Each rotor of a small quadcopter turns on one of these upright shafts, at up to 8,500 rpm, with 5.1 mN m of torque, 0.43 N of lift and 0.83 N sideways from the gear teeth. Heights from the arm's underside are: pod floor 0.2 mm; bronze bushes of 1.5 mm bore from 0.3 to 2.3 and from 9.9 to 11.9; between them a plastic crown wheel with a 1.48 mm bore, its hub from 2.5 to 9.88; and above them a plastic rotor driver with a 1.32 mm bore from 12.4 to 15.4. The wheel is fitted before the shaft goes up through the upper bush, the driver after it, neither may slip, and the yearly number is 1.2 million.

Two plastic parts must grip a shaft that also has to run freely in two bushes, so it is stepped. The journals are ground to 1.47 mm, which leaves 0.03 mm in the bushes. Between them the wheel's seat is knurled to 1.56 mm over its crests, from z 2.8 to 9.5, which is 0.08 mm over the hub's bore.

The driver's seat is knurled to 1.40 mm, with the same interference. It is thinner than the bush's bore because it has to pass through it.

At 1.2 million a year the blank is headed from stainless wire, then knurled and ground. Turning would waste time on such small steps. The shaft is 14.8 mm long and starts at z 0.6, clear of the pod's floor. Strength isn't the limit: at 1.32 mm, the driver's bore, torsion is 16 x 5.1 / (π x 1.32³) = 11 MPa.

The model, in CadQuery:

```python
"""Rotor shaft. The model's z = 0 is its foot, 0.6 mm above the arm's underside, from which the heights below are given."""

import cadquery as cq

SHAFT_D, SHAFT_Z, SHAFT_END = 1.47, (0.6, 15.4), 0.2
WHEEL_SEAT_D = 1.56
WHEEL_SEAT_Z = (2.8, 9.5)
DRIVER_SEAT_D = 1.4
DRIVER_Z = 12.4


def shaft_profile(journal=SHAFT_D):
    """Two ground journals, the wheel's seat between them, and the driver's seat, whose knurl passes through the upper bush."""
    foot, tip = SHAFT_Z
    steps = [
        (journal / 2 - SHAFT_END, foot),
        (journal / 2, foot + SHAFT_END),
        (journal / 2, WHEEL_SEAT_Z[0]),
        (WHEEL_SEAT_D / 2, WHEEL_SEAT_Z[0]),
        (WHEEL_SEAT_D / 2, WHEEL_SEAT_Z[1]),
        (journal / 2, WHEEL_SEAT_Z[1]),
        (journal / 2, DRIVER_Z - 0.2),
        (DRIVER_SEAT_D / 2, DRIVER_Z),
        (DRIVER_SEAT_D / 2, tip - SHAFT_END),
        (DRIVER_SEAT_D / 2 - SHAFT_END, tip),
    ]
    return [(r, z - foot) for r, z in [(0, foot), *steps, (0, tip)]]


result = (
    cq.Workplane("XZ")
    .polyline(shaft_profile())
    .close()
    .revolve(360, (0, 0), (0, 1))
)
```
